A glass pane floats on springs in the door of a vacuum oven. This part joins the pane's lower frame to three fixed guides, which carry the pane's weight and lead it in and out. Heights are from the pane's centre, depths from its inner face toward the door.

- Frame: flat underside 178 mm down, 350 mm long, from 0 to 12.7 mm depth.
- Guides: 8 mm in diameter, square to the pane, 189 mm down; one in the middle and one 160 mm to each side. The middle one must centre the pane.
- Springs round the guides: 12 mm outside, 21 N each. They stand on the door's skin at 18.8 mm depth and need that whole length.
- Nuts 11.8 mm across end the guides, 2.2 mm beyond the inner face. The pane needs 1 mm of free travel toward them.
- Weight carried: 4.3 kg.
- The pane's side heats by up to 180 °C while the door stays cooler.
- The door's edge begins 201 mm down.
- 400 a year.

The springs need 18.8 mm of length, but behind the glass only 6.1 mm is free. So their seat stands level with the pane's inner face. An angle does this: its foot runs 12.7 mm back along the frame, where it is spot-welded, and its upright flange takes guides and springs.

It is stainless steel 304, laser-cut and bent, which needs no coating that the guides could rub off. The 1.2 mm sheet leaves the 1 mm of travel before the nuts.

The flange is 20 mm high. It reaches past the springs, which end 17 mm from the frame, and ends 3 mm short of the door's edge.

An 8.4 mm hole on the middle guide centres the pane. Heated by 180 °C, the steel grows 160 × 17 × 10⁻⁶ × 180 = 0.5 mm toward each outer guide. There the openings are slots, 10.4 × 8.4 mm, with 1.2 mm free each way. They still carry weight, because they are long only sideways.

CAD program (OpenSCAD, mm):

```openscad
// Guide angle. It carries the pane: a hole centres it, and two slots let it grow.
// Drawn upside down: z = 0 is the underside of the pane's frame, 178 mm below the pane's centre, and z points down.
// x = 0 is the pane's inner face, and x points toward the door.

$fn = 96;

SHEET = 1.2;
LIP_X = 13;
GASKET_WEB = 4;
BEAD_H = 2;
SQUEEZE = 1;
DOOR_X = 12;
DOOR_T = 26;
SKIN_X = DOOR_X + DOOR_T - SHEET;
GLASS_W = 350;
GLASS_H = 352;
GLASS_T = 12.7;
GLASS_X = LIP_X + GASKET_WEB + BEAD_H - SQUEEZE;
LINER = 1;
RETAINER_T = 1;
RETAINER_Z = GLASS_H / 2 + LINER + RETAINER_T;
STUD_FOOT = 1;
STUD_Y = [-160, 0, 160];
STUD_Z = 189;
GUIDE_L = 20;
ANGLE_H = 20;
GUIDE_HOLE = 8.4;
FLOAT_IN = 1;  // set by the guides' length
SPRING_L = STUD_FOOT + GUIDE_L - FLOAT_IN - SHEET;
ANGLE_X = SKIN_X - SPRING_L;
eps = 0.01;

// Rectangle with its corner at the origin rounded.
module bend(w, h, r) {
    hull() {
        translate([r, r]) circle(r);
        translate([r, 0]) square([w - r, h]);
        translate([0, r]) square([w, h - r]);
    }
}

// Section of a sheet with one fold, w wide and h high; the inside radius is t.
module fold(t, w, h) {
    difference() {
        bend(w, h, 2 * t);
        translate([t, t]) bend(w, h, t);
    }
}

module slot(length, d) {
    hull()
        for (x = [-length / 2, length / 2])
            translate([x, 0]) circle(d = d);
}

module holes() {
    circle(d = GUIDE_HOLE);
    for (y = STUD_Y)
        if (y != 0)
            translate([y, 0]) slot(2, GUIDE_HOLE);
}

// Spot-welded along the underside of the pane's frame, the RETAINER above; it slides on the guides, and the springs press on it.
module make_angle() {
    difference() {
        rotate([90, 0, 0])
            linear_extrude(GLASS_W, center = true)
                translate([-SHEET, 0])
                    fold(SHEET, GLASS_X + GLASS_T - ANGLE_X + SHEET, ANGLE_H);
        translate([-SHEET - eps, 0, STUD_Z - RETAINER_Z])
            rotate([90, 0, 90])
                linear_extrude(SHEET + 2 * eps)
                    holes();
    }
}

make_angle();
```
